Please design the crossbeam of a moving gantry, one per machine, 500 a year. It spans 504 mm between two uprights. Coordinates are (y, z): y rearward from the middle of the uprights' foot, z from the floor. The uprights' heads cover y 68 to 154 and z 261 to 381, with a top crowned to a radius of 260, which falls to z 366 at the rear; stay inside them.

Each upright brings M5 screws at (88, 366), (95, 347), (142, 347), (95, 311), (142, 311) and (88, 273), and takes 4 mm dowels at (96, 296) and (148.5, 355).

Two 9 mm profile rails, M3 at 40 mm pitch, stand on faces at y 78, z 274.5 and 365. Their blocks are 20 mm wide. A cable chain, 13 mm wide and 50 mm high over its bend, runs between them. The drive screw lies at (124, 275) in a housing 48 mm deep and 28 mm high; its nut is reached from below. The carriage's plate runs in front, its rear face at y 70, and the nut's arm runs below, its top at z 260.

The beam also carries, with x rightward from its middle: the chain's fixed end, on M3 screws at x 16.5 and 25.5, z 318; above the drive screw, an M5 stop screw for the nut at x 186, y 124; and beside that a home switch, on M2 screws at x 202.5, y 104.25 and 113.75.

The cutter pushes 250 N at z 40. Chips fly.

250 N acting 280 mm below the beam's middle twist it with 70 N m, so the section needs a closed cell. A 6063 extrusion gives that together with every channel, in a section 81 mm deep and 119 mm high.

The closed hollow lies above z 290. Below it a tunnel, open at the bottom, houses the screw and leaves its nut open to the arm that runs below. In front, a channel 51 mm high takes the chain behind lips that leave a 38 mm opening.

Extruded faces are not true enough for two rails on one beam. Both seats are milled in one set-up, each with a 1 mm shoulder below the rail to align it. The metal behind is 8 mm thick, enough for M3 threads 5.8 mm deep.

The M5 ports are extruded at core size and tapped 18 mm deep from the ends. Dowels pressed into both ends locate the uprights. A T-slot in the crown takes clips for a tool's cable.

The part in FreeCAD (millimetres):

```python
"""Gantry beam. X here is the brief's y and Y its z; Z runs along the span, rightward from the beam's middle."""

import FreeCAD as App
import Part
from FreeCAD import Vector
from math import asin, degrees, sqrt

X_TRAVEL = 348
PITCH = {2: 0.4, 3: 0.5, 4: 0.7, 5: 0.8, 6: 1, 8: 1}
WALL, EASE = 3, 0.4  # wall and least corner radius of the extrusions
PORT_WALL, PORT_SLIT, PORT_THREAD = 2, 2.2, 18  # screw ports
SLOT_M5 = (5.5, 2, 8.6, 4)  # T-slot for DIN 562 M5 nuts: opening, lip, width, height
SLOT_WALL = 2.5
DOWEL_D = 4
DOWEL_L = 10
DOWEL_OUT = 4
DOWEL_PRESS = 3.97
DOWEL_HOLE_H = DOWEL_L - DOWEL_OUT + 1
RAIL_W = 9
RAIL_PITCH = 40
RAIL_SHORT = 1
RAIL_SHOULDER = 1
RAIL_TAP = (5.8, 6.6)
HOUSING_L = 50
RETAINER_T = 4
NUT_L = 30
OVERRUN = 1  # from the end of a travel to its hard stop
NUT_HOME = HOUSING_L + RETAINER_T + OVERRUN  # nearest place of the nut to its motor plate
SWITCH_HOLES = 9.5
SWITCH_HOLE_BACK = 7.3
PLUNGER_OUT = 2.5
PLUNGER_PRESS = 0.8
UPRIGHT_IN = 252
HEAD_FRONT = 68
HEAD_REAR = 154
HEAD_Z = 381
HEAD_CROWN_R = 260
HEAD_R = 12
BEAM_FRONT, BEAM_LOW, BEAM_INSET, BEAM_MID = 72, 261, 1, 318
GROOVE_BACK, GROOVE_H, CHANNEL_BACK, CHANNEL_OPEN, CHANNEL_H, CHANNEL_LIP = 80, 22, 90, 38, 50, 2.5
X_RAIL_Y = 78
X_RAIL_Z = (274.5, 365)
RAIL_WALL, REAR_WALL, TUNNEL_Z, TOP_SLOT_Y = 6, 2.5, 290, 121
X_SCREW_Y = 124
STOP_OFF, STOP_RIB = 5, 7.5  # from the X nut at the end of its travel to the stop screw; the rib that holds its thread
GANTRY_PORTS = [(88, 366), (95, 347), (142, 347), (95, 311), (142, 311), (88, 273)]
PORT_OPENS = (0, 90, 90, 0, 180, 0)
GANTRY_DOWELS = [(96, 296), (148.5, 355)]
STRIKER_D = 5
CHAIN_H = 10
CHAIN_R = 20
TONGUE_HOLES = 9
X_BRACKET_BOLT = 15
X_CHAIN_FIXED = 21
X_BRACKET_Z = BEAM_MID + CHAIN_R - CHAIN_H / 2
X_STRIKER_X = 17
X_SWITCH_Y = 109
X_SWITCH_FACE = X_TRAVEL / 2 + X_STRIKER_X + STRIKER_D / 2 + PLUNGER_OUT - PLUNGER_PRESS


def core(size):
    """The tap drill of a metric thread."""
    return size - PITCH[size]


def at(x, y, turn):
    return App.Placement(Vector(x, y, 0), App.Rotation(Vector(0, 0, 1), turn))


def bar(x0, x1, y0, y1):
    """A box over the whole span."""
    return Part.makeBox(x1 - x0, y1 - y0, 2 * UPRIGHT_IN, Vector(x0, y0, -UPRIGHT_IN))


def disc(x, y, d):
    """A cylinder over the whole span."""
    return Part.makeCylinder(d / 2, 2 * UPRIGHT_IN, Vector(x, y, -UPRIGHT_IN))


def prism(arcs, points):
    """A profile over the whole span: arcs through three points each, closed by straight lines."""
    edges = [Part.Arc(*arc).toShape() for arc in arcs] + Part.makePolygon(points).Edges
    face = Part.Face(Part.Wire(edges))
    return face.translated(Vector(0, 0, -UPRIGHT_IN)).extrude(Vector(0, 0, 2 * UPRIGHT_IN))


def t_slot(place, slot):
    """A T-slot whose mouth lies at the place and opens toward its +Y."""
    opening, lip, width, height = slot
    parts = [bar(-opening / 2, opening / 2, -lip, 1), bar(-width / 2, width / 2, -lip - height, -lip)]
    return [p.transformed(place.toMatrix()) for p in parts]


def slot_box(place, slot):
    """The walls round a T-slot."""
    _, lip, width, height = slot
    box = bar(-width / 2 - SLOT_WALL, width / 2 + SLOT_WALL, -lip - height - SLOT_WALL, -0.5)
    return box.transformed(place.toMatrix())


def port_boss(x, y, size):
    return disc(x, y, size + 2 * PORT_WALL)


def port(x, y, size, opens):
    """A screw port at the tap's core size, open toward the given angle."""
    parts = [disc(0, 0, core(size)), bar(0, size / 2 + PORT_WALL + 0.3, -PORT_SLIT / 2, PORT_SLIT / 2)]
    return [p.transformed(at(x, y, opens).toMatrix()) for p in parts]


def corners(solid):
    """The long edges at the corners of a section that are not rounded yet."""
    rim = [e for e in solid.Edges if e.CenterOfMass.z > UPRIGHT_IN - 0.01]
    found = []
    for edge in solid.Edges:
        if abs(edge.CenterOfMass.z) > 0.01:
            continue
        spot = max((v.Point for v in edge.Vertexes), key=lambda p: p.z)
        ways = []
        for e in rim:
            for u, way in ((e.FirstParameter, 1), (e.LastParameter, -1)):
                if (e.valueAt(u) - spot).Length < 1e-4:
                    ways.append(e.tangentAt(u) * way)
        if len(ways) == 2 and 50 < degrees(ways[0].getAngle(ways[1])) < 150:
            found.append(edge)
    return found


def drilled(places, d, depth):
    """Holes into the faces at the places, each a point and the way its face looks."""
    return [Part.makeCylinder(d / 2, depth, point, way * -1) for point, way in places]


def tapped(places, size, thread, drill=None):
    holes = drilled(places, size, thread)
    if drill:
        holes += drilled(places, core(size), drill)
    return holes


def end_places(points, length):
    """Places on both ends of an extrusion that lies along Z about the origin."""
    return [(Vector(x, y, way * length / 2), Vector(0, 0, way)) for way in (-1, 1) for x, y in points]


def stations(length):
    """Where the screws of a rail lie along an extrusion of that length, from its middle."""
    count = (length - RAIL_SHORT - RAIL_W) // RAIL_PITCH + 1
    return [(k - (count - 1) / 2) * RAIL_PITCH for k in range(count)]


def tapped_ports(ports, size):
    """The threads at both ends of the ports, with their seams turned into the slits."""
    threads = []
    for (x, y), opens in zip(ports, PORT_OPENS):
        for z in (-UPRIGHT_IN, UPRIGHT_IN - PORT_THREAD):
            thread = Part.makeCylinder(size / 2, PORT_THREAD, Vector(x, y, z))
            threads.append(thread.rotated(Vector(x, y, z), Vector(0, 0, 1), opens))
    return threads


def crown(y, inset=0):
    """The height of the upright's head, or of the beam's top inside it."""
    return HEAD_Z - inset - HEAD_CROWN_R + sqrt(HEAD_CROWN_R**2 - (y - HEAD_FRONT) ** 2)


TOP_SLOT = at(TOP_SLOT_Y, crown(TOP_SLOT_Y, BEAM_INSET), -degrees(asin((TOP_SLOT_Y - HEAD_FRONT) / HEAD_CROWN_R)))


def outline(inset=0):
    """The beam without its hollows, drawn in by the inset on all sides of its section."""
    front, low, rear = BEAM_FRONT + inset, BEAM_LOW + inset, HEAD_REAR - BEAM_INSET - inset
    crown_r, corner_r = HEAD_CROWN_R - inset, HEAD_R - BEAM_INSET - inset
    middle = Vector(HEAD_FRONT, HEAD_Z - BEAM_INSET - HEAD_CROWN_R, 0)
    brow = Vector(front, middle.y + sqrt(crown_r**2 - (front - middle.x) ** 2), 0)
    # the rear corner's arc touches both the crown and the rear wall
    bend_x = rear - corner_r
    bend = Vector(bend_x, middle.y + sqrt((crown_r - corner_r) ** 2 - (bend_x - middle.x) ** 2), 0)
    out = (bend - middle).normalize()
    top, back = middle + out * crown_r, Vector(rear, bend.y, 0)
    corner_mid = bend + (out + Vector(1, 0, 0)).normalize() * corner_r
    crown_mid = middle + ((top - middle) + (brow - middle)).normalize() * crown_r
    return prism(
        [(back, corner_mid, top), (top, crown_mid, brow)],
        [brow, Vector(front, low, 0), Vector(rear, low, 0), back],
    )


def gantry_extrusion():
    rear, floor, roof = HEAD_REAR - BEAM_INSET, BEAM_MID - CHANNEL_H / 2, BEAM_MID + CHANNEL_H / 2 + 1
    # the hollow, and the tunnel below it in which the screw runs
    hollow = outline(REAR_WALL).fuse(bar(GROOVE_BACK, rear - REAR_WALL, BEAM_LOW, TUNNEL_Z))
    hollow = hollow.cut([
        bar(BEAM_FRONT, GROOVE_BACK + RAIL_WALL, BEAM_LOW, HEAD_Z),
        bar(BEAM_FRONT, CHANNEL_BACK + WALL, floor - WALL, roof + WALL),
        bar(BEAM_FRONT, rear, TUNNEL_Z, TUNNEL_Z + WALL),
    ])
    # two grooves for the guide blocks, each with the bed of its rail, and the chain's channel between them
    hollows, solids = [hollow], []
    for z in X_RAIL_Z:
        hollows.append(bar(BEAM_FRONT, GROOVE_BACK, z - GROOVE_H / 2, z + GROOVE_H / 2))
        solids.append(bar(X_RAIL_Y - RAIL_SHOULDER, GROOVE_BACK, z - RAIL_W / 2 - PORT_WALL, z + RAIL_W / 2 + PORT_WALL))
    hollows.append(bar(BEAM_FRONT + CHANNEL_LIP, CHANNEL_BACK, floor, roof))
    hollows.append(bar(BEAM_FRONT, CHANNEL_BACK, BEAM_MID - CHANNEL_OPEN / 2, BEAM_MID + CHANNEL_OPEN / 2))
    # bosses for ports and dowels, and a web between the upper pair of ports
    for y, z in GANTRY_PORTS:
        solids.append(port_boss(y, z, 5))
    (low_y, low_z), (high_y, high_z) = GANTRY_DOWELS
    r = DOWEL_D / 2 + PORT_WALL
    left, bottom = CHANNEL_BACK + 1, TUNNEL_Z + 1
    side, top = Vector(low_y + r, low_z, 0), Vector(low_y, low_z + r, 0)
    solids.append(prism(
        [(side, Vector(low_y + r / sqrt(2), low_z + r / sqrt(2), 0), top)],
        [top, Vector(left, low_z + r, 0), Vector(left, bottom, 0), Vector(low_y + r, bottom, 0), side],
    ))
    top, under = Vector(high_y, high_z + r, 0), Vector(high_y, high_z - r, 0)
    solids.append(prism(
        [(top, Vector(high_y - r, high_z, 0), under)],
        [under, Vector(rear - 1, high_z - r, 0), Vector(rear - 1, high_z + r, 0), top],
    ))
    web_z, (rib_y, rib_z) = GANTRY_PORTS[1][1], GANTRY_PORTS[4]
    solids.append(bar(GROOVE_BACK, rear - 1, web_z - WALL / 2, web_z + WALL / 2))
    solids.append(bar(rib_y, rear - 1, rib_z - WALL / 2, rib_z + WALL / 2))
    solids.append(bar(X_SCREW_Y - 5, X_SCREW_Y + 5, TUNNEL_Z + 1, TUNNEL_Z + STOP_RIB))
    solids.append(slot_box(TOP_SLOT, SLOT_M5))
    openings = t_slot(TOP_SLOT, SLOT_M5)
    for (y, z), opens in zip(GANTRY_PORTS, PORT_OPENS):
        openings += port(y, z, 5, opens)
    body = outline().cut(hollows).fuse(solids).cut(openings).removeSplitter().Solids[0]
    return body.makeFillet(EASE, corners(body))


X_ANCHOR_Z = 2 * BEAM_MID - X_BRACKET_Z + X_BRACKET_BOLT
X_ANCHORS = [(Vector(CHANNEL_BACK, X_ANCHOR_Z, X_CHAIN_FIXED + way * TONGUE_HOLES / 2), Vector(-1, 0, 0)) for way in (-1, 1)]
X_STOP = (Vector(X_SCREW_Y, TUNNEL_Z, NUT_HOME + X_TRAVEL + NUT_L + STOP_OFF - UPRIGHT_IN), Vector(0, -1, 0))
X_SWITCH_TAPS = [(Vector(X_SWITCH_Y + way * SWITCH_HOLES / 2, TUNNEL_Z, X_SWITCH_FACE + SWITCH_HOLE_BACK), Vector(0, -1, 0)) for way in (-1, 1)]
X_RAIL_TAPS = [(Vector(X_RAIL_Y, z, along), Vector(-1, 0, 0)) for z in X_RAIL_Z for along in stations(2 * UPRIGHT_IN)]

beam = gantry_extrusion()
# the rails' seats are milled in one set-up
beam = beam.cut([bar(BEAM_FRONT, X_RAIL_Y, z - RAIL_W / 2, z + RAIL_W / 2 + PORT_WALL + 1) for z in X_RAIL_Z])

holes = tapped(X_RAIL_TAPS, 3, *RAIL_TAP)
holes += tapped_ports(GANTRY_PORTS, 5)
holes += drilled(end_places(GANTRY_DOWELS, 2 * UPRIGHT_IN), DOWEL_PRESS, DOWEL_HOLE_H)
holes += tapped(X_ANCHORS, 3, WALL)
holes += tapped([X_STOP], 5, STOP_RIB)
holes += tapped(X_SWITCH_TAPS, 2, WALL)

result = beam.cut(holes)
Part.show(result)
```
